- 12,000 a year, four in each walking aid, two on each thigh cuff.
- The cuff's webbing band, 30 mm wide and 1 mm thick, leaves its plastic plate under a bar, through an opening 32 mm high. This piece is sewn to the band's end and must keep it from pulling through.
- Datum: the inner end of the shallow pocket it lies in. The pocket is 46 mm long and 48 mm high, with corners of about 15 mm radius at the inner end and 2 mm at the outer. The outer wall leans in, leaving 44 mm at 4 mm above the floor.
- The band lies on the pocket's floor from about 9 mm on and runs out at the outer end. The pocket's rim is 3.8 mm high.
- Pull on the band: up to 60 N.
- It is seen and touched; rain and sweat reach it.

To hold the band, the piece only has to be too big for the opening: at 45 mm high and 3 mm thick, it can't follow the band through a height of 32 mm.

Leather suits the place. It can be sewn straight to webbing, doesn't fray at a cut edge and feels good to the hand. At 42 × 45 mm it fills the pocket with 1.5 mm above and below, and clears the leaning outer wall. The inner corners have a 14 mm radius and the outer ones 2 mm, to follow the pocket. On top of the band it ends 4 mm above the floor, nearly level with the rim.

A laser cuts the outline and marks a stitch channel in the same job, 0.3 mm deep and 3 mm from the edge. At the outer end the channel crosses the full width of the band, so that seam carries 60 N over 30 mm, or 2 N per mm.

The model, in build123d:

```python
"""Tab. x runs outward along the band from the tab's inner end, which lies about 1.5 mm from the pocket's; z = 0 is the underside, on top of the band and 1 mm above the pocket's floor."""

from build123d import *

def outline(*corners):
    """A flat face through corners (x, y) or (x, y, radius)."""
    with BuildSketch() as face:
        points = [c[:2] for c in corners]
        area = sum(a[0] * b[1] - b[0] * a[1] for a, b in zip(points, points[1:] + points[:1]))
        Polygon(*(points if area > 0 else points[::-1]), align=None)
        for x, y, radius in (c for c in corners if len(c) > 2):
            fillet(face.vertices().sort_by_distance((x, y, 0))[0], radius)
    return face.sketch


TAB = (42, 45)
TAB_T = 3
TAB_R = (14, 2)
STITCH = (3, 0.3, 0.3)


def tab_outline(inset=0):
    (length, width), (big, small) = TAB, TAB_R
    return outline(*[(x, way * (width / 2 - inset), max(radius - inset, 0.5)) for x, way, radius in ((inset, -1, big), (length - inset, -1, small), (length - inset, 1, small), (inset, 1, big))])


with BuildPart() as tab:
    extrude(tab_outline(), TAB_T)
    with BuildSketch(Plane.XY.offset(TAB_T)):
        add(tab_outline(STITCH[0] - STITCH[1] / 2))
        add(tab_outline(STITCH[0] + STITCH[1] / 2), mode=Mode.SUBTRACT)
    extrude(amount=-STITCH[2], mode=Mode.SUBTRACT)

result = tab.part
```
